A conveyor roller turns on a stub journal at each end. This one carries the bearing that locates the roller endwise. Distances run outward from the roller's end face.

- Roller: aluminium, with a reamed socket 8 mm H7, 17 mm deep, its mouth coned to 9 mm. The journal is pushed in with retaining compound and must stop at a set depth.
- Bearing: 8 mm bore, 6 mm wide, inner face at 4 mm. The inner race is 11.5 mm across; the seal reaches in to 10 mm.
- A fixed circlip lies between 3 and 4 mm, its lugs reaching in to 11.8 mm diameter.
- Collar: bore 8 mm H7, its floor at 21 mm. An M5 screw on the axis, its tip at 11.8 mm, pulls the collar against the inner race with 1.7 kN.
- Load: 110 N radial at the bearing, 20 N endwise.
- Hot washing; no rust.
- Yearly need: 600.

Stainless 304 stands the washing. The journal is turned, then seat and shank are ground between centres for their fits.

The shank is 8.015 mm across and 16 mm long, a light press in the socket. A socket at the top of H7 is 8.015 mm too and leaves no press, so there the compound alone must hold the 20 N. A 13 mm flange stops on the roller and takes the press sleeve. It is 2 mm thick, which leaves 1 mm to the circlip. A 9.8 mm shoulder then meets the inner race at 4 mm and clears the seal.

The bearing seat is 7.995 mm, an easy fit, because the race is clamped. Beyond it a 7.97 mm spigot lets the collar slide on. The spigot ends at 20 mm, 1 mm short of the collar's floor, so the screw squeezes the race and not the journal's end.

The M5 thread is 13 mm deep, and its 6.3 mm coned mouth doubles as a grinding centre. Reliefs 1 mm wide and 7.6 mm across let the wheel run out. Bending there is 110 × 8 / 43 = 20 MPa. The clamp puts 1700 / 31 = 55 MPa on the wall round the thread.

The part in CadQuery (millimetres):

```python
"""Long journal."""

import math
import cadquery as cq

EDGE = 0.3  # broken edges
SOCKET_D = 8
DRILL_POINT = 140
CENTRE_ANGLE = 60
BEARING_BORE = 8
BEARING_W = 6
LONG_RING_L = 13.5
LONG_GAP = 0.5  # between the roller and the ring that houses the bearing
LONG_LIP = 4
COLLAR_BORE_L = 11  # from the nose's face
CLAMP_ROOM = 1  # between the journal's end and the floor of the collar's bore
SHANK_D, SHANK_L = SOCKET_D + 0.015, 16  # p6, lightly pressed into the body
FLANGE_D, FLANGE_T = 13, 2  # takes the press's sleeve and stops on the body
SHOULDER_D = 9.8  # shoulders and collar's nose bear on the inner race and clear the seal
LONG_SHOULDER = LONG_GAP + LONG_RING_L - LONG_LIP - BEARING_W
LONG_SEAT_D = BEARING_BORE - 0.005  # shaft seat 698, h6, clamped
SPIGOT_D, SPIGOT_L = BEARING_BORE - 0.03, COLLAR_BORE_L - CLAMP_ROOM  # e7, where the collar slides on
LONG_SEAT_L = BEARING_W + SPIGOT_L
JOURNAL_END = LONG_SHOULDER + LONG_SEAT_L
RELIEF_D, RELIEF_W = 7.6, 1  # run-out for the grinding wheel
SHANK_LEAD = 1
CENTRE_DRILL, CENTRE_DRILL_L, CENTRE_MOUTH = 1.6, 3.5, 3.35  # centre holes DIN 332 A for grinding
THREAD_L = 13  # ISO metric M5
TAP_DRILL, TAP_DRILL_L, THREAD_MOUTH = 4.2, 16, 6.3  # the thread's mouth is that end's centre hole
SCREW_D = 5


def point_length(d, angle=DRILL_POINT):
    """Height of a cone of that diameter and included angle."""
    return d / 2 / math.tan(math.radians(angle / 2))


def centre_hole(d, depth, mouth):
    """The room that a drill leaves below z = 0, with a cone for a centre at its mouth."""
    return (
        cq.Workplane("XZ")
        .polyline([
            (0, 0),
            (0, -depth - point_length(d)),
            (d / 2, -depth),
            (d / 2, -point_length(mouth - d, CENTRE_ANGLE)),
            (mouth / 2, 0),
        ])
        .close()
        .revolve(360, (0, 0, 0), (0, 1, 0))
    )


def journal(shoulder, seat_d, seat_l, spigot_l):
    """Shank below z = 0; flange, shoulder and bearing seat above."""
    end = shoulder + seat_l
    pin = (
        cq.Workplane("XZ")
        .polyline([
            (0, -SHANK_L),
            (SHANK_D / 2 - EDGE, -SHANK_L),
            (SHANK_D / 2, -SHANK_L + SHANK_LEAD),
            (SHANK_D / 2, -RELIEF_W),
            (RELIEF_D / 2, -RELIEF_W),
            (RELIEF_D / 2, 0),
            (FLANGE_D / 2, 0),
            (FLANGE_D / 2, FLANGE_T),
            (SHOULDER_D / 2, FLANGE_T),
            (SHOULDER_D / 2, shoulder),
            (RELIEF_D / 2, shoulder),
            (RELIEF_D / 2, shoulder + RELIEF_W),
            (seat_d / 2, shoulder + RELIEF_W),
            (seat_d / 2, end - spigot_l),
            (SPIGOT_D / 2, end - spigot_l),
            (SPIGOT_D / 2, end - EDGE),
            (SPIGOT_D / 2 - EDGE, end),
            (0, end),
        ])
        .close()
        .revolve(360, (0, 0, 0), (0, 1, 0))
    )
    return pin.cut(
        centre_hole(CENTRE_DRILL, CENTRE_DRILL_L, CENTRE_MOUTH)
        .rotate((0, 0, 0), (1, 0, 0), 180)
        .translate((0, 0, -SHANK_L))
    )


# M5 for the collar's screw
screw_hole = cq.Workplane("XY", origin=(0, 0, JOURNAL_END)).circle(SCREW_D / 2).extrude(-THREAD_L)

result = (
    journal(LONG_SHOULDER, LONG_SEAT_D, LONG_SEAT_L, SPIGOT_L)
    .cut(centre_hole(TAP_DRILL, TAP_DRILL_L, THREAD_MOUTH).translate((0, 0, JOURNAL_END)))
    .cut(screw_hole)
)
```
